On our indoor car each front wheel's knuckle swings up to 27 degrees either way about an upright M2 screw. Design the bearing surface that goes between the screw and the knuckle. The knuckle is glass-filled nylon and must turn freely when the screw is tight.

Heights are from the top of the floor plate. The floor is 2 mm thick with a 3.1 mm hole. The underside of the upper support plate is at 22 mm, with a 2.2 mm hole. The knuckle has a 3.1 mm hole right through; it is 17.6 mm high and its middle must sit at 13 mm. The screw passes through all of them, with a nut below the floor.

Builders stack these parts by hand. Quantity: 4,000 a year.

The screw's clamp has to bypass the knuckle, so this is a rigid tube that reaches from the floor to the upper plate. I turn it from 303 stainless, which cuts freely, stays smooth and does not rust.

The stem is 2.95 mm in the knuckle's 3.1 mm hole, and the 2.1 mm bore takes the M2 screw. A foot, 5 mm across and 4 high, stands on the floor and sets the knuckle's height: 0.2 mm remains free below the knuckle and 0.2 above.

Below the foot a pilot 1.5 mm long drops into the 2 mm floor. It locates the sleeve while the builder stacks the rest, and cannot reach the nut.

The wall is only 0.43 mm. With the chamfer on the top end and the 2.2 mm hole in the plate above, each 100 N of clamp presses there with 47 MPa, so the nut should be tightened gently.

The part in FreeCAD (millimetres):

```python
"""Kingpin sleeve. z = 0 is the floor's top: the pilot stands in the floor, and the stem ends at the upper plate's underside."""

import FreeCAD as App
import Part
from FreeCAD import Vector

POST_HIGH = 22
PIVOT_D = 2.95
PIVOT_BORE = 2.1
PIVOT_FOOT_D, PIVOT_PILOT = 5, 1.5
PIVOT_FOOT = 4

r, bore = PIVOT_D / 2, PIVOT_BORE / 2
points = [(bore, -PIVOT_PILOT), (r, -PIVOT_PILOT), (r, 0), (PIVOT_FOOT_D / 2, 0), (PIVOT_FOOT_D / 2, PIVOT_FOOT), (r, PIVOT_FOOT),
          (r, POST_HIGH - 0.4), (r - 0.1, POST_HIGH), (bore, POST_HIGH)]
profile = Part.makePolygon([Vector(x, 0, z) for x, z in points + points[:1]])
part = Part.Face(profile).revolve(Vector(0, 0, 0), Vector(0, 0, 1), 360)

result = part
Part.show(result)
```
